- Joins a robot's wrist to the reducer that rolls it, and holds the bearing of a drive shaft on the same axis.
- Datum: the reducer's output face, z = 0, z toward the wrist.
- Reducer: output 149.8 mm across; twelve M10 screws come through it on a 112 circle; a slot for an 8 mm dowel at radius 56.
- Wrist: face at z = 26, 194 mm across, with a 130 mm pilot bore 6 deep, sixteen M8 threads on a 176 circle and an 8 mm dowel at radius 88.
- Shaft bearing: 62 outside, 23.8 wide, from z = 24.2 to 48, held both ways. Shaft seal 35 × 52 × 7 at z = 0 to 7, with oil on the wrist side.
- Zeroing pin: finds a rim notch at z = 17, 90° from the dowels.
- Torque: 3,200 N m at peak. Bending: about 1,800 N m at rest, and about 5,000 N m when the drive that tilts the wrist gives its peak of 3,200 N m.
- 1,500 a year; hosed down.

Two screw rings pass the torque on by friction. At 3,200 N m each M8 must hold 3,200 / (16 × 0.088) = 2.3 kN, and an M8 of class 12.9 clamped with about 30 kN holds some 4.5 kN. C45 steel bears that clamping under the heads with a flange only 17 mm thick, and gives the M10 screws strong threads, 21 mm deep. The M10 ring is worked harder: each screw must hold 3,200 / (12 × 0.056) = 4.8 kN, and clamped with about 47 kN it holds some 7 kN. Bending of 5,000 N m pulls on the outermost M10 with 2 × 5,000 / (12 × 0.056) = 14.9 kN, far less than its clamping, so the joint stays shut.

All fits share one axis, so the part is turned. A 150 mm recess, 3 mm deep, centres it on the reducer, and a 129.8 mm spigot centres the wrist. The flange is 194 mm across, like the wrist's face. Behind it the body shrinks to 160 mm, which leaves room for the M8 heads.

A 76 mm nose reaches to z = 53 to house the bearing, between a shoulder and a circlip groove. The seal's bore opens toward the reducer. One pressed dowel and one reamed hole fix the angle, so the notch in the rim keeps the axis's zero after a repair.

The part in CadQuery (millimetres):

```python
"""Wrist adapter."""

import cadquery as cq

ARM_LENGTH = 1100
PLAY, PILOT_PLAY = 0.04, 0.2  # off a spigot's diameter, and off a large pilot's
PITCH = {10: 1.5}
TAP_DRILL = {10: 8.5}
CLEAR = {8: 9}


def spun(points):
    """An outline of (diameter, z), revolved about the Z axis."""
    return cq.Workplane("XZ").polyline([(d / 2, z) for d, z in points]).close().revolve(360, (0, 0, 0), (0, 1, 0))


def stepped(z, *steps, bore=False, edge=0.5):
    """The outline of steps (diameter, end) from z on, every outer corner chamfered."""
    cut, points = 2 * edge * (1 if bore else -1), []
    for k, (d, end) in enumerate(steps):
        free = [not 0 <= j < len(steps) or (steps[j][0] - d) * cut > abs(cut) ** 2 for j in (k - 1, k + 1)]
        points += [(d + cut, z), (d, z + edge)] if free[0] else [(d, z)]
        points += [(d, end - edge), (d + cut, end)] if free[1] else [(d, end)]
        z = end
    return points


A4_OUTPUT = 150
OUTPUT_COUNT, OUTPUT_CIRCLE, OUTPUT_M, OUTPUT_START = 12, 112, 10, 15
DOWEL_D = 8
DOWEL_L = 20
DOWEL_OUT = 8
NOTCH_D = 6
B_STUB_OUTER, B_STUB_WIDTH = 62, 23.8  # double-row angular contact ball bearing 3206
S_STUB_OUTER, S_STUB_WIDTH = 52, 7  # rotary shaft seal
CLIP_D, CLIP_WIDTH = 65, 2  # DIN 472: groove diameter and thickness
SHIM = 1
BEVEL_BACK = 42

A4_FACE = 774  # the reducer's output face, from the arm's elbow
A5_APEX = ARM_LENGTH - 235
ROOT_X, ROOT_D, ROOT_PILOT = -300, 194, 130
ROOT_COUNT, ROOT_CIRCLE, ROOT_M, ROOT_START = 16, 176, 8, 11.25
GEAR_SEAT = BEVEL_BACK + SHIM  # from a mitre gear's apex to what its shim bears on
ADAPTER_FACE, STUB_BEARING = ARM_LENGTH + ROOT_X - A4_FACE, A5_APEX - GEAR_SEAT - B_STUB_WIDTH
STUB_CLIP = STUB_BEARING + B_STUB_WIDTH - A4_FACE

outside = stepped(-3, (A4_OUTPUT + 10, 9), (ROOT_D, ADAPTER_FACE), (ROOT_PILOT - PILOT_PLAY, ADAPTER_FACE + 5), (76, STUB_CLIP + 5))
inside = stepped(-3, (A4_OUTPUT, 0), (S_STUB_OUTER, S_STUB_WIDTH), (48, STUB_BEARING - A4_FACE - 1), (55, STUB_BEARING - A4_FACE), (B_STUB_OUTER, STUB_CLIP + 5), bore=True)
body = spun(outside + inside[::-1])

# flange: screw holes and a reamed dowel hole
flange = cq.Workplane("XY", origin=(0, 0, 9))
body = body.cut(flange.polarArray(ROOT_CIRCLE / 2, ROOT_START, 360, ROOT_COUNT).circle(CLEAR[ROOT_M] / 2).extrude(ADAPTER_FACE - 9))
body = body.cut(flange.center(ROOT_CIRCLE / 2, 0).circle((DOWEL_D + PLAY) / 2).extrude(ADAPTER_FACE - 9))

# tapped holes for the reducer's output
depth, core = 21, TAP_DRILL[OUTPUT_M]
deep = depth + 3 * PITCH[OUTPUT_M]
tap = spun([(0, 0), (OUTPUT_M, 0), (OUTPUT_M, depth), (core, depth), (core, deep), (0, deep + 0.3 * core)]).val()
body = body.cut(
    cq.Workplane("XY")
    .polarArray(OUTPUT_CIRCLE / 2, OUTPUT_START, 360, OUTPUT_COUNT)
    .eachpoint(lambda loc: tap.moved(loc), useLocalCoordinates=True)
)

# where a dowel is pressed in
depth = DOWEL_L - DOWEL_OUT + 1
dowel = spun([(0, 0), (DOWEL_D, 0), (DOWEL_D, depth), (0, depth + 0.3 * DOWEL_D)])
body = body.cut(dowel.translate((OUTPUT_CIRCLE / 2, 0, 0)))

# circlip groove
body = body.cut(cq.Workplane("XY", origin=(0, 0, STUB_CLIP)).circle(CLIP_D / 2).extrude(CLIP_WIDTH + 0.1))

# notch in the rim
notch = (
    cq.Workplane("XY", origin=(0, ROOT_D / 2, 17))
    .polyline([(0, 1), (NOTCH_D / 2, 1), (NOTCH_D / 2, -0.5), (0, -0.5 - 0.3 * NOTCH_D)])
    .close()
    .revolve(360, (0, 0, 0), (0, 1, 0))
)
result = body.cut(notch)
```
